Please design the upper half of the bright cover round a salon chair's pump column. Heights are from its lower end, on the column's axis.

- Below, it stands on a cover tube 86 mm outside and 84 mm inside, and should look continuous with it.
- Inside, the pump's round head is 83.5 mm across and reaches up to 6 mm.
- At 90 mm it carries a cap, 86 mm across, whose 83.5 mm spigot enters by 3.5 mm. One M5 screw pulls the cap down and clamps both tubes.
- On one side a foot pedal's arm, 18 mm wide with rounded edges, comes out through the wall. It swings from below the lower end up to 82.5 mm. The pedal is already fitted when your part goes on from above.

It carries no other load. Expect water, hair dye and daily wiping. We need 1,500 a year.

The neighbours leave between 83.5 and 86 mm for the wall, so I use mild steel tube, 86 mm outside with a 1 mm wall. That clears the head and the cap's spigot by 0.25 mm all round. The tube is sawn 90 mm long, slotted, polished and chromed against water and dye.

The slot is on one side only and 21 mm wide, which gives the pedal's arm 1.5 mm either side. It runs out through the lower end, because the tube has to come down over a pedal that is already there. It stops at 84 mm, 1.5 mm above the arm's highest position. That leaves a closed ring of 6 mm under the cap, which ties the slotted tube together. The slot's upper corners have a 6 mm radius. Both outer ends are chamfered by 0.3 × 0.6 mm, so there is no sharp edge at the visible joints.

The model, in FreeCAD:

```python
"""Upper casing."""

import FreeCAD as App
import Part
from FreeCAD import Vector

COLUMN_D = 86
CASING_WALL = 1
CASING_EDGE = (0.3, 0.6)
JOINT_Z = 250
CASING_TOP = 340
SLOT_W = 21
SLOT_R = 6
SLOT_LOW = 240
SLOT_TOP = 334


def turned(*profile):
    """A round body about Z, from its outline as (diameter, z)."""
    points = [Vector(d / 2, 0, z) for d, z in profile]
    outline = Part.makePolygon(points + points[:1])
    return Part.Face(outline).revolve(Vector(0, 0, 0), Vector(0, 0, 1), 360)


low = JOINT_Z
high = CASING_TOP

bore, end, edge, length = COLUMN_D - 2 * CASING_WALL, COLUMN_D - 2 * CASING_EDGE[0], CASING_EDGE[1], high - low
tube = turned((bore, 0), (end, 0), (COLUMN_D, edge), (COLUMN_D, length - edge), (end, length), (bore, length))
slot = Part.makeBox(SLOT_W, COLUMN_D, SLOT_TOP - SLOT_LOW, Vector(-SLOT_W / 2, 0, SLOT_LOW - low))
corners = [e for e in slot.Edges if abs(e.tangentAt(e.FirstParameter).y) > 0.99]
slot = slot.makeFillet(SLOT_R, corners)

result = tube.cut(slot)
Part.show(result)
```
